The rider's boot works a motorcycle side stand through a peg set beyond the stand's foot. This piece joins the two. The datum is the tip of the foot's top face.

- Foot: steel, 7.5 mm thick and 20 mm wide at the tip, widening to 25 mm within 15 mm. The piece is welded on top.
- Peg, outermost setting: its base is 100 mm beyond the tip, 49 mm above the top face and 16 mm rearward. Its axis tips 35° back toward the foot.
- The peg must slide inward by at least 30 mm and clamp anywhere. Its guide is 13.5 mm across; washers of 20 and 21 mm clamp on the two faces with 3.1 kN.
- Kick: 200 N rearward, 20 mm up the peg, with no lasting bend.
- Rain and salt.
- 30,000 a year.

Strip suits this: one flat face for the weld, two for clamping, and a slot that a punch can cut. I use 4.5 mm S355 from a progressive die. Bare, it would rust in rain and salt, so it is painted with the stand after welding.

The root is 16 mm wide, lapped 16 mm onto the foot and skewed 9° to bring the peg rearward. Two bends, 11° and 24°, make up the 35° and lift the peg. Both have a 36 mm radius, gentle for this thickness.

The kick acts about 64 mm off the root's plane, so it twists the strip with 12.7 N m. In a 16 × 4.5 mm section that is 143 MPa of shear, equal to about 250 MPa in tension, under the 355 MPa yield.

Beyond the first bend the strip widens to 25 mm. The slot is 14 mm wide with 43 mm of travel, and leaves rails of 5.5 mm, wider than the strip is thick, for the punch and for the washers to bear on.

The part in OpenSCAD (millimetres):

```openscad
/*
Toe tang.

The origin is the middle of the strip's inner end, at half its thickness; +y runs outward along the root, and -x is up.
The brief's datum, the tip of the foot's top face, is at (2.25, 16, 0).
*/

$fn = 96;

TANG_T = 4.5;
TANG_ROOT_W = 16;
TANG_W = 25;
TANG_ROOT = 17;
TANG_MIDDLE = 36;
TANG_END = 55;
TANG_BENDS = [11, 24];
TANG_R = 36;
SLOT_W = 14;
SLOT_TRAVEL = 43;
eps = 0.01;

// Carries the children round the bend's axis.
module swung(angle) {
    translate([-TANG_R, 0, 0])
        rotate([0, 0, angle])
            translate([TANG_R, 0, 0])
                children();
}

// The body carried round a left-hand bend that sets off along +y, with the bend added.
module turned(angle, width) {
    swung(angle) children();

    translate([-TANG_R, 0, 0])
        rotate_extrude(angle = angle, $fn = 360)
            translate([TANG_R, 0])
                square([TANG_T, width], center = true);

    // thin laps that tie the bend to the strip at both ends
    for (a = [0, angle])
        swung(a) cube([TANG_T, 2 * eps, width], center = true);
}

// A flat length of strip, from an outline drawn with x along the strip and y across it.
module strip() {
    rotate([90, 0, 90])
        linear_extrude(height = TANG_T, center = true)
            children();
}

module root() {
    strip()
        translate([0, -TANG_ROOT_W / 2])
            square([TANG_ROOT, TANG_ROOT_W]);
}

module middle() {
    strip()
        polygon([
            [0, -TANG_ROOT_W / 2],
            [TANG_MIDDLE, -TANG_W / 2],
            [TANG_MIDDLE, TANG_W / 2],
            [0, TANG_ROOT_W / 2]
        ]);
}

module slotted() {
    strip()
        difference() {
            union() {
                translate([0, -TANG_W / 2])
                    square([TANG_END, TANG_W]);
                translate([TANG_END, 0])
                    circle(d = TANG_W);
            }
            hull()
                for (x = [TANG_END - SLOT_TRAVEL, TANG_END])
                    translate([x, 0])
                        circle(d = SLOT_W);
        }
}

module tang() {
    union() {
        root();
        translate([0, TANG_ROOT, 0])
            turned(TANG_BENDS[0], TANG_ROOT_W) {
                union() {
                    middle();
                    translate([0, TANG_MIDDLE, 0])
                        turned(TANG_BENDS[1], TANG_W)
                            slotted();
                }
            }
    }
}

tang();
```
